The rear wall of a rack server holds the supply, ports and cards, and lets out the cooling air. In mm: x from the centreline, h above the floor, b behind the panel's inner face.

- Side walls at x ±217.5, M3 screws at b 8.5, h 14 and 57. Floor screws M3 at x ±50 and ±150, b 8.
- Supply against the inner face: 6-32 screws at x −203 and −111, h 7 and 63; clear area x −199 to −115, h 5 to 67.
- Port opening 158.75 x 44.45, from x −99, h 4.8.
- Card area clear from x 66 to 209, h 7 to 71. A card frame rests at h 78.4, with M3 screws at b 7, x 64.8, and x 82.4 to 204.3 at 20.32 pitch.
- Partition screw M3 at x −97, h 64.
- A rail rests at h 83.5, left of x 57, with 3.2 rivets at x −185 and −128, b 7.
- 2,000 a year.

Supply, ports and partition all bear on the inner face, so that face stays flat and every flange turns rearward. One 1 mm galvanised sheet does it, cut on a turret punch and bent on a brake, with all forms on one side.

The top needs two heights: the rail's seat is 5.1 mm above the card frame's. The top flange is therefore split, with a 3 mm gap between its two parts near x 58.

Sixteen tapped collars in the flanges take the floor, side and card screws, so no nut has to be held behind the panel. The supply, partition and rivets get plain holes.

Above the ports, 125 hexagons of 4.4 mm across flats give 125 x 16.8 = 21 cm² for the air, with webs of 1.2 mm between them. A single row above the supply adds 17 more. The card area is one large cut-out, since the card frame closes it.

CAD program (CadQuery, mm):

```python
"""Rear panel. The floor's top is at z = 1 and the panel's inner face at y = 16, with the rear towards -y: h = z - 1, b = 16 - y."""

import math
import cadquery as cq

T = 1
R = 1
M3_CLEAR = 3.4
COLLAR = 1
SIDES = (-1, 1)
HALF = 218.5
WALL = HALF - T / 2
PANEL_SCREWS = [(7.5, 15), (7.5, 58)]
SUPPLY_X = -157
PANEL_Y = 16
SUPPLY_SCREWS = [(SUPPLY_X + x, z) for x in (-46, 46) for z in (8, 64)]
PARTITION_SCREW = (-97, 65)
PANEL_FOOT = [(x, 8) for x in (-150, -50, 50, 150)]
APERTURE_X = (-99, 59.75)
APERTURE_Z = (5.8, 50.25)
RAIL_Z = 85.5
RAIL_RIVETS = [(-185, 9), (-128, 9)]
SLOT_PITCH = 20.32
SHELF_Z = 80.4
WINDOW_X = (61.5, 210.5)
BLANKS = [73.8 + SLOT_PITCH * k for k in range(7)]
SHELF_HOLES = [(x, 9) for x in [64.8] + [x + 8.6 for x in BLANKS]]


def about(middle, size):
    return middle - size / 2, middle + size / 2


def fold(plane, start, end, corner, across, up):
    """Bent sheet whose middle turns at the corner, with one leg across and one leg up the plane."""
    x, y = corner
    i, j = math.copysign(1, across - x), math.copysign(1, up - y)
    outer_x, outer_y = x - i * T / 2, y - j * T / 2
    inner_x, inner_y = x + i * T / 2, y + j * T / 2
    return (
        cq.Workplane(plane)
        .workplane(offset=start)
        .moveTo(across, outer_y)
        .lineTo(outer_x + i * (R + T), outer_y)
        .tangentArcPoint((outer_x, outer_y + j * (R + T)), relative=False)
        .lineTo(outer_x, up)
        .lineTo(inner_x, up)
        .lineTo(inner_x, inner_y + j * R)
        .tangentArcPoint((inner_x + i * R, inner_y), relative=False)
        .lineTo(across, inner_y)
        .close()
        .extrude(end - start)
    )


def collars(body, face, points, way, thread):
    """Tapped collars, drawn out of the face that the points lie on. Their M3 screws take 0.4 N m."""
    rims = face.pushPoints(points).circle((thread + T) / 2).extrude(way * COLLAR)
    bores = face.pushPoints(points).circle(thread / 2).extrude(T, both=True)
    return body.union(rims).cut(bores)


def opening(xs, zs):
    return (
        cq.Workplane("XZ", origin=(0, PANEL_Y, 0))
        .moveTo(sum(xs) / 2, sum(zs) / 2)
        .rect(xs[1] - xs[0], zs[1] - zs[0])
        .extrude(T)
    )


def honeycomb(left, bottom, columns, rows, size=4.4):
    spots = [(bottom + (size + 0.5) * j, left + (size + 1.2) * (i + j % 2 / 2)) for j in range(rows) for i in range(columns)]
    return (
        cq.Workplane("ZX", origin=(0, PANEL_Y - T, 0))
        .pushPoints(spots)
        .polygon(6, size / math.cos(math.pi / 6))
        .extrude(T)
    )


web, top, ledge, end = PANEL_Y - T / 2, RAIL_Z - 1.5 * T, SHELF_Z - 1.5 * T, HALF - 4

panel = fold("YZ", -end, end, (web, 1.5 * T), 2.5, ledge - 3)
panel = collars(panel, cq.Workplane("XY", origin=(0, 0, 2 * T)), PANEL_FOOT, 1, 3)
panel = panel.union(fold("YZ", -end, 57, (web, top), 2.5, 70))
panel = panel.union(fold("YZ", 60, WINDOW_X[1], (web, ledge), 2.5, 70))
for s in SIDES:
    panel = panel.union(fold("XY", 5, 68, (s * (WALL - T), web), s * (end - 5), 1))
    panel = collars(panel, cq.Workplane("YZ", origin=(s * (HALF - 2 * T), 0, 0)), PANEL_SCREWS, -s, 3)
panel = collars(panel, cq.Workplane("XY", origin=(0, 0, ledge - T / 2)), SHELF_HOLES, -1, 3)

panel = (
    panel.cut(opening(APERTURE_X, APERTURE_Z))
    .cut(opening((66, 209), (8, 72)))
    .cut(opening(about(SUPPLY_X, 84), (6, 68)))
    .cut(honeycomb(-86, 56, 25, 5))
    .cut(honeycomb(SUPPLY_X - 45, 76, 17, 1))
)

back = cq.Workplane("XZ", origin=(0, PANEL_Y, 0))
panel = panel.cut(back.pushPoints(SUPPLY_SCREWS).circle(2).extrude(T))
panel = panel.cut(back.pushPoints([PARTITION_SCREW]).circle(M3_CLEAR / 2).extrude(T))

rivets = cq.Workplane("XY", origin=(0, 0, top - T / 2)).pushPoints(RAIL_RIVETS).circle(1.65).extrude(T)
panel = panel.cut(rivets)

result = panel
```
